- Mounted inside a pod's door, it presses 25 wafers rearward against fixed stops when the door shuts, and frees them when it opens.
- Target: at most 3 N per wafer, for a full lot or a single one, without rattle. A wafer weighs 1.26 N.
- Datum: middle of the door's recess, and the door's inner face; depths run into the door, in mm.
- Wafers: 300 across, 0.775 thick, horizontal, pitch 10, centred on the recess. With the door shut, their front edges stand 3.0 deep.
- Recess: 100 wide, 254 high. A ledge 3 wide runs down each long side, 4.2 deep; between them it is 7 deep.
- Beads 8 long stand 0.3 out of each long side at heights -90, 0 and 90. Their catching edges are 2.5 deep.
- It must come out by hand as a wear part.
- Only wafer rims may be touched; no metal or grease; static must drain.
- Ultrapure water, 60 °C drying. 50,000 a year.

Every wafer needs its own soft spring, yet the set should go in and out as one piece. I mould a ladder of 25 fingers between two rails, in dissipative PEEK because it touches wafers.

A finger is 7 wide and spans 83.4. If it were 1.6 thick, like the rails, its rate with free ends at 4 GPa would be 48 x 4000 x 2.39 / 83.4³ = 0.79 N/mm, so a stroke of 2.8 would give 2.2 N. The rails are 8 wide but rest only on the 3 mm ledges, so they can rock and leave the ends nearly free. That works while neighbouring fingers bend too. A lone wafer meets stiffer rails: I estimate 8 N for that finger, which would miss the 3 N target by 5 N. So I thin the fingers from their backs, to 1.4, and to 0.7 over the 6 mm next to each rail; the rails stay 1.6. That makes a stepped beam, with I = 1.6 mm⁴ and 0.2 at its ends. With free ends it yields (6³ / 0.2 + (41.7³ - 6³) / 1.6) / (6 x 4000) = 1.93 mm/N, which gives 1.45 N at full stroke. Clamped ends take 622² / 52.3 / (2 x 4000) = 0.92 mm/N off that, where 622 and 52.3 are x / I and 1 / I summed over half the span. That leaves 1.0 mm/N, or 2.8 N, so even a lone wafer stays under 3 N.

Each finger is bowed by 1.4, half its stroke, so it bends through flat without thrusting on the rails. A V, 5.2 wide at its mouth, catches the wafer's edge.

Slots in the rails leave six springy edges, 1.3 thick, which snap behind the beads. The mould parts along the fingers' backs, away from the wafers.

The part in CadQuery (millimetres):

```python
"""Wafer retainer."""

import cadquery as cq

RIB = 2
WAFER_R = 150
SLOTS = 25
PITCH = 10
FACE_Y = -166
DOOR_T = 18.6
RECESS = (100, 254, 2)
DOOR_Y = FACE_Y + DOOR_T + 0.4
PLAY = 0.3
RETAINER_Z = 4.2
RAIL_W = 8
RAIL_T = 1.6
FINGER_T = 1.4
ROOT_T = 0.7  # the fingers are this thin over ROOT_L next to each rail, so that a lone wafer isn't pressed too hard
ROOT_L = 6
FINGER_W = 7
FINGER_PUSH = 2.8
HOOKS_Y = (-90, 0, 90)
HOOK_W = 8
EDGE_PUSH = 0.3


def both_sides(points):
    """An outline that is symmetric about x = 0, from its right half."""
    return [*points, *[(-x, y) for x, y in reversed(points)]]


def section(plane, length, *points):
    """A bar of that section, centred on the plane."""
    return cq.Workplane(plane).polyline(points).close().extrude(length / 2, both=True)


def finger_line():
    """The wafers' side of a retainer finger. It is bowed by half its stroke, so that it bends without thrusting on its rails."""
    root, x = RETAINER_Z - RAIL_T, RECESS[0] / 2 - PLAY - RAIL_W
    return [(-x, root), (-6, root - FINGER_PUSH / 2), (6, root - FINGER_PUSH / 2), (x, root)]


line, outer = finger_line(), RECESS[0] / 2 - PLAY
bow, edge, half = line[1][1], WAFER_R + DOOR_Y - FINGER_PUSH, FINGER_W / 2
(bend, _), (inner, root) = line[2:]
step = inner - ROOT_L
face = root + (bow - root) * ROOT_L / (inner - bend)  # height of the wafers' side at the step
back = both_sides([(inner, root + ROOT_T), (step, face + ROOT_T), (step, face + FINGER_T), (bend, bow + FINGER_T)])
finger = section("XZ", FINGER_W, *line, *back).union(
    section("YZ", RIB, *both_sides([(half, bow), (half - 0.1, edge - 1.5), (2.6, edge - 1.5), (0.3, edge)]))  # a V pinches the wafer's edge
)

base = cq.Workplane("XY", origin=(0, 0, RETAINER_Z - RAIL_T))
rails = (
    base.pushPoints([(side * (outer - RAIL_W / 2), 0) for side in (1, -1)])
    .rect(RAIL_W, RECESS[1] - PLAY)
    .extrude(RAIL_T)
    .edges("|Z")
    .fillet(RECESS[2])
)
# slots leave springy edges, whose noses press on the recess behind its beads
slots = (
    base.pushPoints([(side * (outer - 2), y) for side in (1, -1) for y in HOOKS_Y])
    .slot2D(36, 1.4, 90)
    .extrude(RAIL_T)
)
noses = (
    base.pushPoints([(side * outer, y) for side in (1, -1) for y in HOOKS_Y])
    .rect(2 * (PLAY + EDGE_PUSH), HOOK_W - 2)
    .extrude(RAIL_T)
    .edges("|Z")
    .fillet(PLAY)
)
fingers = (
    cq.Workplane("XY")
    .rarray(PITCH, PITCH, 1, SLOTS)
    .eachpoint(lambda loc: finger.val().moved(loc))
)

result = rails.cut(slots).union(noses).union(fingers)
```
